We need the toothed piece that pushes a shear's slide down. A pinion drives it: module 2, 20 degrees, 12 teeth, profile shift +0.5, face 25 mm wide.

Measure from the pinion's axis. The slide has a pocket 10 mm deep and 46.04 mm long, with 4.5 mm corner radii. Its side wall is 31 mm from the axis, and the pocket is open toward the pinion. Two M5 threads in its floor lie 23 mm from the axis, 8 mm above and below the pocket's middle. The pinion's face starts 0.6 mm above the floor; the frame leaves 26 mm of room above the floor.

The pocket's middle starts 6.3 mm above the axis and travels 13.2 mm down. The teeth pass 5,400 N along the stroke and push 1,970 N sideways into the wall. They are greased. 1,000 a year.

The teeth see high contact pressure from a small pinion, so I use 16MnCr5, milled, cut and then case hardened to 58 HRC. All holes are made before hardening. Hardening can move a 46 mm length by about 0.05 mm, and the pocket leaves only 0.04 mm of play. So each end is milled 0.1 mm long and ground after hardening, to 46 mm +0/-0.02.

The pinion's shift moves it out by 0.5 × 2 = 1 mm, so the rack's pitch line lies 13 mm from the axis. The body is 20 mm wide and backs onto the pocket's wall, which takes the sideways push. At 46 mm long it fills the pocket, so its ends carry the thrust, and the screws hold it in and keep it from tipping. Counting only the 10.5 mm of flat between the tooth roots and the rounded back corner, an end sees 5,400 / (10.5 × 10) = 51 MPa.

The teeth push 12.8 mm above the floor and the pocket pushes back at about 5 mm, a lever of 7.8 mm. The screws lie 15 and 31 mm from the lower end and 8 mm from the back. The upper one is loaded most: it takes 5,400 × 7.8 × 31 / (15² + 31²) = 1,101 N from the thrust and 1,970 × 7.8 / (2 × 8) = 960 N from the sideways push, about 2,060 N in all. An M5 screw of class 8.8 has a proof load of 8,200 N.

It is 25 mm thick to match the pinion's face. Seven gaps cover the stroke of just over two pitches. Root fillets are 0.6 mm. The back corners have a 5 mm radius, to clear the pocket's 4.5 mm. The screw heads sink 5.5 mm.

The model, in CadQuery:

```python
"""Rack. Its pitch line is the y axis, its teeth point to +x."""

from math import pi, radians, tan
import cadquery as cq

CLEAR = {3: 3.4, 5: 5.5, 8: 8.4}
M5_BORE = 9  # counterbore for a cap head
MODULE = 2
PRESSURE = 20
BACKLASH = 0.06
TOOTH = pi * MODULE
RACK_L = 46
RACK_W = 20
RACK_T = 25
RACK_R = 5
RACK_HOLES, RACK_SINK = [(-10, -8), (-10, 8)], 5.5

half = [(x, (TOOTH / 2 + BACKLASH) / 2 + x * tan(radians(PRESSURE))) for x in (MODULE, -1.25 * MODULE)]

gap = (
    cq.Workplane("XY")
    .polyline(half + [(x, -y) for x, y in half[::-1]])
    .close()
    .extrude(RACK_T)
    .edges("|Z")
    .edges("<X")
    .fillet(0.3 * MODULE)
)
gaps = (
    cq.Workplane("XY")
    .rarray(1, TOOTH, 1, round(RACK_L / TOOTH))
    .eachpoint(lambda loc: gap.val().moved(loc))
)

rack = (
    cq.Workplane("XY")
    .center(MODULE - RACK_W / 2, 0)
    .rect(RACK_W, RACK_L)
    .extrude(RACK_T)
    .edges("|Z")
    .edges("<X")
    .fillet(RACK_R)
    .cut(gaps)
    .faces(">Z")
    .workplane(origin=(0, 0, RACK_T))
    .pushPoints(RACK_HOLES)
    .cboreHole(CLEAR[5], M5_BORE, RACK_SINK)
)

result = rack
```
